The loose half of a split clamp that holds a sonar altimeter upright on an underwater frame.

- Altimeter: 48 mm in diameter, 1.15 kg, wrapped in 2 mm rubber. Its axis is the datum, and the clamp splits on a plane through it.
- Fixed half: 25 mm deep along the axis. Its face stands 1 mm back from the split plane and has two M6 threads, 26 mm deep, 35 mm either side of the axis at mid-depth.
- On the same face are the heads of two M10 bolts, 56 mm either side of the axis, on 20 mm washers.
- Load: 17 N along the axis in waves, 11 N sideways from knocks. The altimeter mustn't slip or be dented.
- It is taken off on deck to change the altimeter.
- Sea water to 3,800 m. Needed: two a year.

With loads below 20 N the clamp needs an even grip rather than strength. Acetal is enough, and it doesn't corrode against stainless screws. I mill it from 25 mm plate, as deep as the fixed half.

The hollow has a 26 mm radius, the altimeter plus its rubber. The face stands 1 mm back from the split plane, like the other half's, so 2 mm stay open and the screws squeeze the rubber instead of closing the faces.

The washers of the M10 bolts begin 46 mm from the axis. At 86 mm wide the jaw keeps 3 mm clear of them, so it comes off without touching those bolts. The M6 screws pass through 6.6 mm holes drilled the full 34 mm height, with 5.7 mm of material towards the hollow and 4.7 mm outside. Over the crown 9 mm remain. The back is flat, so the screw heads seat squarely.

The part in build123d (millimetres):

```python
"""Altimeter jaw."""

from functools import cache
from build123d import *

CLEARANCE = {3: 3.4, 4: 4.5, 5: 5.5, 6: 6.6, 8: 9, 10: 11}
ALTIMETER_D = 48
JAW_W = 86
JAW_H = 35
JAW_T = 25
JAW_GAP = 1
JAW_SCREW = 35
LINER_T = 2
NEAR = Rot(90, 0, 0)
JAW_SCREWS = [Pos(s * JAW_SCREW, JAW_GAP, JAW_T / 2) * NEAR for s in (-1, 1)]


def clamp_block(width):
    """Half of a split clamp about z."""
    with BuildPart() as block:
        with BuildSketch():
            with Locations((0, JAW_GAP)):
                Rectangle(width, JAW_H - JAW_GAP, align=(Align.CENTER, Align.MIN))
            Circle(ALTIMETER_D / 2 + LINER_T, mode=Mode.SUBTRACT)
        extrude(amount=JAW_T)
    return block.part


@cache
def make_altimeter_jaw():
    with BuildPart() as jaw:
        add(clamp_block(JAW_W))
        with Locations(*JAW_SCREWS):
            Hole(CLEARANCE[6] / 2, JAW_H)
    return jaw.part


result = make_altimeter_jaw()
```
